Each driven wheel of a robot vacuum that also mops needs a shaft to join its plastic hub to its plastic drive gear, 120,000 a year. Along the shaft, from the wheel's mid-plane as zero, the hub's bore, 3.9 mm wide, runs from −8.4 to −0.4 mm, two sintered bronze bushes of 4 mm bore lie at 0 to 4 and 8.5 to 12.5, the gear fills 12.7 to 21.6, with a bore 4.02 mm wide up to 13.55 that narrows to 3.44 mm at 14.06, and a cover stands at 22.2; the shaft is put in from the wheel's side after the bushes are pressed home, and the gear needs a definite seat. It passes on 0.3 N m at peak and takes 100 N at the wheel's mid-plane when the robot is set down hard.

Water from the mop rules out plain steel, so I take 304 stainless. At this number the part should come from wire without cutting, so it is cold formed, with one end reduced in the die.

The main length is 3.96 mm across, which leaves 0.04 mm in the bushes. The load acts 2 mm from the middle of the first bush, and 200 N mm on this section makes 33 MPa, so bending decides nothing.

The gear's end must pass both bushes and still grip. It is therefore reduced to 3.5 mm and knurled to 3.7, under the 4 mm bores. The sloping step between the diameters is the gear's seat. At 0.3 N m the thin end sees 36 MPa in shear.

The other end is knurled for the hub. Knurls need no flats and no turning to line up when pressed in. The shaft is 30 mm long, with 0.3 mm chamfers to start both presses.

The part in OpenSCAD (millimetres):

```openscad
// Axle. z = 0 is its hub end, at -8.4 from the wheel's mid-plane; z runs toward the gear.

$fn = 96;

AXLE_D = 3.96;
AXLE_L = 30;
AXLE_END = 3.5;
AXLE_SEAT = 8;

module axle_profile() {
    r = AXLE_D / 2;
    end = AXLE_END / 2;
    step = AXLE_L - AXLE_SEAT;
    polygon([
        [0, 0], [r - 0.3, 0], [r, 0.3], [r, step],
        [end, step + 0.4], [end, AXLE_L - 0.3], [end - 0.3, AXLE_L], [0, AXLE_L]
    ]);
}

// runs in sintered bushes of 4 mm; both ends are knurled, and the thin one, 3.7 over its knurl, passes the bushes
module axle() {
    rotate_extrude() axle_profile();
}

axle();
```
